On a firefighting robot, a lifting camera mast stands on the hull's flat steel lid. This part ties the mast's column and its lifting actuator to the lid. Positions are (left,aft) in mm from the mast's axis.

- Column: aluminium square tube, 70 × 70 × 5, upright on the axis, joined for good.
- Actuator: stands at the same level, with two M8 threads in its underside at (-26,63) and (6,63). Its base covers -38 to 26, and 41 to 85 aft.
- Lid: M8 threads at (-25,-53), (70,-53), (70,87), (40,87), screwed from above.
- Worst load: a 1 g jolt on the raised mast, 100 N sideways, 1,270 mm above the lid. The actuator pushes with up to 700 N.
- Rain and spray. 120 a year.

Column and foot are welded, so the foot is aluminium too: a flat piece of 6061, laser-cut, 126 × 168 × 12 mm with 8 mm corners.

The jolt makes 100 × 1.27 = 127 N m. To the left, it tips the foot over its left edge, and mostly one screw, 110 mm away, holds it down: 1.15 kN. That screw bends the plate over the 18 mm to the column's face: 1,150 × 18 / (40 × 12² / 6) = 22 MPa, low enough for metal softened by welding.

The actuator's screws come from below, where the foot lies flat on the lid. They are countersunk, and 12 mm of plate leaves 7.5 mm of straight hole above the cone. The four lid screws pass plain 9 mm holes, clear of column and actuator, so a key reaches them from above. A 30 mm hole lies on the mast's axis, but the lid closes it from below. Alone, it would catch 8 ml of the rain that runs down the sliding mast; then the column would fill, and could freeze. So a drain groove is milled in the foot's underside, 8 mm wide and 3 mm deep, from this hole straight to the right edge, and the water runs out onto the lid. The groove leaves 9 mm of plate above it, and lies clear of the 18 mm that the screw bends.

The part in OpenSCAD (millimetres):

```openscad
// Mast foot. x points left, y aft and z up from the lid's top; the mast's axis stands at MAST, not at the origin.

$fn = 96;

BOTH = [1, -1];
CLEAR_8 = 9;
HULL_TOP = 344;
MAST = [95, 305];
FOOT_Z = HULL_TOP + 12;
FOOT_BOLTS = [[70, 252], [165, 252], [165, 392], [135, 392]];
LIFT_AT = [85, 368];
LIFT_BOLT = 16;
eps = 0.01;

module panel(u0, u1, v0, v1, radius) {
    offset(r = radius)
        offset(delta = -radius)
            translate([u0, v0])
                square([u1 - u0, v1 - v0]);
}

// Holes up from the underside; sink is the diameter of a 90 degree countersink.
module drill(points, d, depth, sink = 0) {
    for (p = points)
        translate([p[0], p[1], -eps]) {
            cylinder(h = depth + 2 * eps, d = d);
            if (sink > 0)
                cylinder(h = (sink - d) / 2 + eps, r1 = sink / 2 + eps, r2 = d / 2);
        }
}

// For ISO 10642 screws.
module countersink(points, size, clear, depth) {
    drill(points, clear, depth, 2.24 * size);
}

difference() {
    linear_extrude(FOOT_Z - HULL_TOP)
        panel(54, 180, 238, 406, 8);
    drill(FOOT_BOLTS, CLEAR_8, FOOT_Z - HULL_TOP);
    drill([MAST], 30, FOOT_Z - HULL_TOP);
    // drains the column to the right edge
    translate([54 - eps, MAST[1] - 4, -eps])
        cube([MAST[0] - 54 + eps, 8, 3 + eps]);
    countersink([for (s = BOTH) [LIFT_AT[0] + s * LIFT_BOLT, LIFT_AT[1]]], 8, CLEAR_8, FOOT_Z - HULL_TOP);
}
```
